- This is one of two blades that grip 8 mm thick copper contacts from both sides in a 12 kV disconnector. Each blade takes half of 630 A, and half of a 50 kA peak.
- Datum: the shaft's axis and the blade's contact face.
- The shaft is a hexagon, 24 mm across flats. It turns the blade 90° in two steps, off load, and is pushed in after the blades are paired.
- At the shaft the blade bears on a fixed eye of 52 mm diameter. At 109 mm radius it slides onto a fixed contact with a 15 mm end radius, or onto an earth contact that begins at 95 mm.
- A pin at 72 mm radius joins it to the partner blade. From front to back the pin has a 16 mm head, a 10 mm land inside the spring, a 6 mm neck on which the blade must sit, and a 10 mm collar. The collar begins 1.2 mm past the contact face, so off the contacts the pair can close by that much at the pin. The pin is fixed in the partner blade once spring and blade are on it.
- A spring of 16 mm outside diameter, 21 mm free length and 109 N/mm stands between the blade and the pin's head, which is 22 mm from the contact face.
- It works in dry SF6. 2,400 are needed a year.

The blade has to conduct, follow its contacts under spring force, and get onto a pin's neck that has a thicker land on each side.

- **Thickness.** At 5 mm it leaves 17 mm for the spring, which then pushes with 4 × 109 = 436 N. About 72/109 of that reaches the outer contact. In a short circuit the two parallel currents also pull the blades together.
- **Keyhole.** A 10.6 mm hole passes the 10 mm collar. The blade then slides 13 mm until a 6.6 mm slot lies on the neck. The shaft, fitted last through the hexagon, stops it from sliding back.
- **Taper.** The blade widens from 28 mm at its tip to 50 mm at the hub. Beside the 10.6 mm hole 27.7 mm of copper remains, so the current isn't throttled there.
- **Bevel.** A 30° bevel, 2 mm deep, round the contact face lifts the blade onto each contact. Off the contacts the pair tilts on the eye's rim and closes by up to 1.2 × (123 − 26)/(72 − 26) = 2.5 mm at the tips, against 4 mm of bevel on the two blades.
- **Making.** Flat copper is laser cut, the bevel is milled, and silver plating serves the sliding faces.

The part in OpenSCAD (millimetres):

```openscad
// Sprung blade. Its keyhole goes over the pin's collar; the shaft then keeps it from sliding back.
// The origin is on the shaft's axis, in the face under the spring; the contact face is at y = 5, and the tip points along +x.

$fn = 96;

BLADE_REACH = 109;
BLADE_T = 5;
BLADE_PIN = 72;
BLADE_HEX = 24;
BLADE_HOLE = 6.6;
BLADE_COLLAR = 10;
KEYHOLE = 13;
BLADE_LEAD = 2;
BLADE_LEAD_AT = 30;
BLADE_HUB = 50;

eps = 0.01;

eye = [BLADE_PIN - KEYHOLE, 0];


module slot(width, start, end) {
    hull()
        for (spot = [start, end])
            translate(spot) circle(d = width);
}


module hexagon(across) {
    circle(r = across / sqrt(3), $fn = 6);
}


// A disc with its upper rim bevelled.
module bevelled_disc(radius) {
    cylinder(h = BLADE_T - BLADE_LEAD, r = radius);
    translate([0, 0, BLADE_T - BLADE_LEAD])
        cylinder(h = BLADE_LEAD, r1 = radius, r2 = radius - BLADE_LEAD / tan(BLADE_LEAD_AT));
}


// It widens toward the hub, to keep its section beside the holes; a bevel round its inner face leads it onto the contacts.
module blade() {
    difference() {
        hull() {
            bevelled_disc(BLADE_HUB / 2);
            translate([BLADE_REACH, 0, 0]) bevelled_disc(14);
        }
        translate([0, 0, -eps])
            linear_extrude(BLADE_T + 2 * eps) {
                hexagon(BLADE_HEX + 0.2);
                slot(BLADE_HOLE, eye, [BLADE_PIN, 0]);
                translate(eye) circle(d = BLADE_COLLAR + 0.6);
            }
    }
}


rotate([-90, 0, 0]) blade();
```
